Two metal daisies, 50 mm across, and three metal leaves, 41 x 20 mm, decorate a cottage birdhouse. One climbing stem has to carry them all.

Datum: house centre, underside of the base; x right, y back, z up.

- Left wall face x = -54; front face y = -57.
- A door lintel stands 5 mm proud of the front, x ±28.5, z 97 to 102.
- A side roof falls to the right at 45 degrees from x = 54, z = 135, over y ±51.5.
- One daisy sits in front of the lintel near x = -23, z = 110; the other near the back of the side roof. Two leaves go right of the door and one on the side roof.
- Each daisy needs about 16 mm of straight stem, each leaf about 9.
- The stem must touch the wood at three places not in line, so that it can be held without turning.
- It should look grown, with a curl. Outdoors; 3,000 a year.

Mild steel wire of 1.8 mm bends cold, takes a spot weld and is stiff enough to stand off the wall between its fixings. The whole stem is one piece of straights and arcs, which a wire bender can repeat.

It starts flat on the left wall, rounds the corner and crosses above the door at y = -63. There the back of the first daisy is at -63.9, so it passes the lintel with 1.9 mm to spare. The wire then returns to the front face, runs over the side roof, makes one loop and ends under the second daisy. It lies on the wood on the wall, the front and the roof, which gives three fixing places out of line.

Bend radii run from 3 to 25 mm, all above the wire's diameter. The ends are chamfered 0.3 mm. Primer and paint follow after welding.

The model, in CadQuery:

```python
"""Vine."""

import math

import cadquery as cq

BOARD = 6
PITCH = 45
BODY_W = 108
BODY_D = 114
ANNEX_TOP = 129
WIRE = 1.8
WIRE_CHAMFER = 0.3
ANNEX_ROOF = cq.Location((BODY_W / 2, 0, BOARD + ANNEX_TOP), (0, 1, 0), PITCH)


def over_annex(down, y, above):
    """A point on the wire's axis, with so much air between the wire and the annex roof."""
    return cq.Vector((ANNEX_ROOF * cq.Location((down, y, above + WIRE / 2))).toTuple()[0])


def rounded_path(corners):
    """A wire through the corners, each rounded to its own radius."""
    edges = []
    start = corners[0][0]
    for (before, _), (corner, radius), (after, _) in zip(corners, corners[1:], corners[2:]):
        arriving = (corner - before).normalized()
        leaving = (after - corner).normalized()
        setback = radius * math.tan(arriving.getAngle(leaving) / 2)
        arc_start = corner - arriving * setback
        arc_end = corner + leaving * setback
        edges.append(cq.Edge.makeLine(start, arc_start))
        edges.append(cq.Edge.makeTangentArc(arc_start, arriving, arc_end))
        start = arc_end
    edges.append(cq.Edge.makeLine(start, corners[-1][0]))
    return cq.Wire.assembleEdges(edges)


ON_LEFT, ON_FRONT = -(BODY_W + WIRE) / 2, -(BODY_D + WIRE) / 2
VINE = [(cq.Vector(ON_LEFT, -36, 36), 0),
        (cq.Vector(ON_LEFT, -54, 55), 20),
        (cq.Vector(-56.5, -59.5, 86), 25),
        (cq.Vector(-43, -63, 101.5), 25),
        (cq.Vector(-10, -63, 115), 25),
        (cq.Vector(10, ON_FRONT, 118), 25),
        (over_annex(18.5, ON_FRONT, 0), 3),
        (over_annex(37.5, 9, 0), 8),
        (over_annex(56.5, 9, 1), 8),
        (over_annex(56.5, -8, 2.5), 8),
        (over_annex(38, -8, 5), 8),
        (over_annex(32, 8, 0), 8),
        (over_annex(28.5, 17, 0), 8),
        (over_annex(17, 49, 5.5), 5),
        (over_annex(5, 48, 5.5), 0)]

vine = (
    cq.Workplane(cq.Plane(origin=VINE[0][0], normal=VINE[1][0] - VINE[0][0]))
    .circle(WIRE / 2)
    .sweep(rounded_path(VINE), transition="transformed")
    .faces("%PLANE").edges().chamfer(WIRE_CHAMFER)
)

result = vine
```
